Please design the piece that carries the front gearing of a tracked toy; 50,000 a year. Datum: the robot's middle, at axle height, with y negative to the front.

- Two front axles, 4.7 mm over the tips, lie in line along x at y = -28. Their inner ends almost meet at x = 0.
- Two lengthwise shafts of the same size run along y at x = ±16.
- Mitre gears join them, with apexes at (±16, -28). Each gear fills 4.4 to 7.9 mm from its apex and is 13.6 mm in diameter.
- Bushes on the front axles begin at |x| = 28.1.
- A bulkhead stands behind, its face at y = 4.1. Pins reach forward from it at x = ±8.
- Long pins come in from the side rails along x at y = -8, with collars at |x| = 28.

All pins have 4.8 mm shanks. At stall the gear teeth press with 27 N and try to part the pairs. It runs dry, indoors, and gets dropped.

Mitre gears skip when their shafts give way, so both shafts of each pair need a bearing right beside the gear. Two cross bars, at y = 0 and -16, bear each lengthwise shaft twice. Three prongs reach forward to the front axles.

The outer prongs are 3.8 mm wide, from |x| = 24.1 to 27.9. That fills the gap between gear and bush with 0.2 mm to spare on each side, so they also locate the axle endwise. The middle prong, 7.4 mm wide, takes both inner ends. All bores are 4.9 mm, which gives the axles 0.2 mm of play.

Side bars and a middle bar close the frame behind the prongs. The rear cross bar takes the bulkhead's pins, and the side bars those from the rails. It is injection moulded in ABS, 7.8 mm thick and parted in the middle; three slides form the bores that lie across the pull. Upright holes on the 8 mm pitch, and a pocket in each face of the middle prong, core out the thick places.

The part in CadQuery (millimetres):

```python
"""Gear fork. Carries both lengthwise shafts, and the front axles' inner ends in three prongs; it is pinned to the bulkhead and to both side rails"""

import math
import cadquery as cq

PITCH = 8
HALF = PITCH / 2
PLAY = 0.2  # between neighbouring pieces, and of an axle in its hole
DRAFT = 1
HOLE = 4.9
RECESS, RECESS_DEPTH = 6.2, 0.8
BEAM_W, BEAM_T = 7.4, 7.8
FRONT_Y = -28
SHAFT_X = 16
FRAME_X = 32
FORK_BAR_Y, FORK_TIE_Y, FORK_PRONG_X, FORK_PRONG_W = -16, -8, 26, 3.8


def tan(degrees):
    return math.tan(math.radians(degrees))


def drafted(length, width, height, radius=0):
    """A block raised from z = 0 with its walls leaning in."""
    outline = cq.Sketch().rect(length, width)
    if radius:
        outline = outline.vertices().fillet(radius)
    return cq.Workplane("XY").placeSketch(outline).extrude(height, taper=DRAFT)


def sunk(length, width, depth):
    """The core of a pocket that narrows downwards from z = 0."""
    return drafted(length, width, depth).mirror("XY")


def lathed(profile):
    """A round body about Z from its half section: (radius, z)."""
    return cq.Workplane("XZ").polyline(profile).close().revolve(360, (0, 0, 0), (0, 1, 0))


def post(diameter, start, end):
    """A drafted round post, or the core of a hole, that narrows from z = start to z = end."""
    return lathed([(0, start), (diameter / 2, start), (diameter / 2 - abs(end - start) * tan(0.7), end), (0, end)])


def pin_hole(far_recess=True):
    """The system's hole along z, with a recess for a pin's collar or lip and a lead-in at each end."""
    r, floor = HOLE / 2, BEAM_T / 2 - RECESS_DEPTH
    mouth = [(r, floor - 0.2), (r + 0.1, floor), (RECESS / 2 - 0.1, floor), (RECESS / 2 + 0.03, floor + 1.3), (0, floor + 1.3)]
    far = [(a, -z) for a, z in reversed(mouth)] if far_recess else [(0, -floor - 0.05), (r, -floor - 0.05)]
    return lathed(far + mouth)


def cross_hole_coring():
    """About a cross hole along y: the pockets that leave its tube in view, and the far recess, which is open along the pull."""
    tube = cq.Workplane("XZ").circle(3.45).extrude(HALF, both=True)
    pocket = sunk(5.6, 3.6, 1.4).translate((0, 0, BEAM_T / 2 + 0.2)).cut(tube)
    spread = 2 * HALF * tan(DRAFT)
    recess = sunk(RECESS - PLAY + spread, 1 + spread, HALF).translate((0, RECESS_DEPTH - BEAM_T / 2 - 0.5, HALF))
    return pocket.union(recess).mirror("XY", union=True)


holes = [(x, y) for x in (-24, 0, 24) for y in (0, FORK_BAR_Y)] + [(0, FORK_TIE_Y), (-8, FORK_BAR_Y), (8, FORK_BAR_Y)]
# cross holes as (x, y, turn about z from the way out along +y)
side = [(x, 0, 0) for x in (-SHAFT_X, -8, 8, SHAFT_X)] + [(24 * k, FORK_TIE_Y, -90 * k) for k in (-1, 1)]

# the upper half of the flat body, which is parted in its middle
part = drafted(48 + BEAM_W, -FORK_BAR_Y + BEAM_W, BEAM_T / 2, BEAM_W / 2).translate((0, FORK_BAR_Y / 2, 0))
reach = FORK_BAR_Y - FRONT_Y + HALF
for x, width in ((0, BEAM_W), (-FORK_PRONG_X, FORK_PRONG_W), (FORK_PRONG_X, FORK_PRONG_W)):
    part = part.union(drafted(width, reach, BEAM_T / 2, 0.5).translate((x, FORK_BAR_Y - reach / 2, 0)))

# the windows between the bars
spread = BEAM_T * tan(DRAFT)
window = sunk(24 - BEAM_W + spread, -FORK_BAR_Y - BEAM_W + spread, BEAM_T / 2)
for x in (-12, 12):
    part = part.cut(window.translate((x, FORK_BAR_Y / 2, BEAM_T / 2)))
part = part.mirror("XY", union=True)

# holes through the flat
hole = pin_hole()
for x, y in holes:
    part = part.cut(hole.translate((x, y, 0)))

# coring of the middle prong's root
core = post(3, HALF, 0.8).translate((0, FRONT_Y + 5.8, 0))
part = part.cut(core).cut(core.mirror("XY"))

# cross holes
coring = cross_hole_coring()
cross_hole = pin_hole(False).rotate((0, 0, 0), (1, 0, 0), -90)
for x, y, turn in side:
    for tool in (coring, cross_hole):
        part = part.cut(tool.rotate((0, 0, 0), (0, 0, 1), turn).translate((x, y, 0)))

# the front axles' hole and the shafts' holes
part = part.cut(cq.Workplane("YZ").center(FRONT_Y, 0).circle(HOLE / 2).extrude(FRAME_X, both=True))
for x in (-SHAFT_X, SHAFT_X):
    part = part.cut(cq.Workplane("XZ", origin=(x, FORK_BAR_Y, 0)).circle(HOLE / 2).extrude(HALF, both=True))

result = part
```
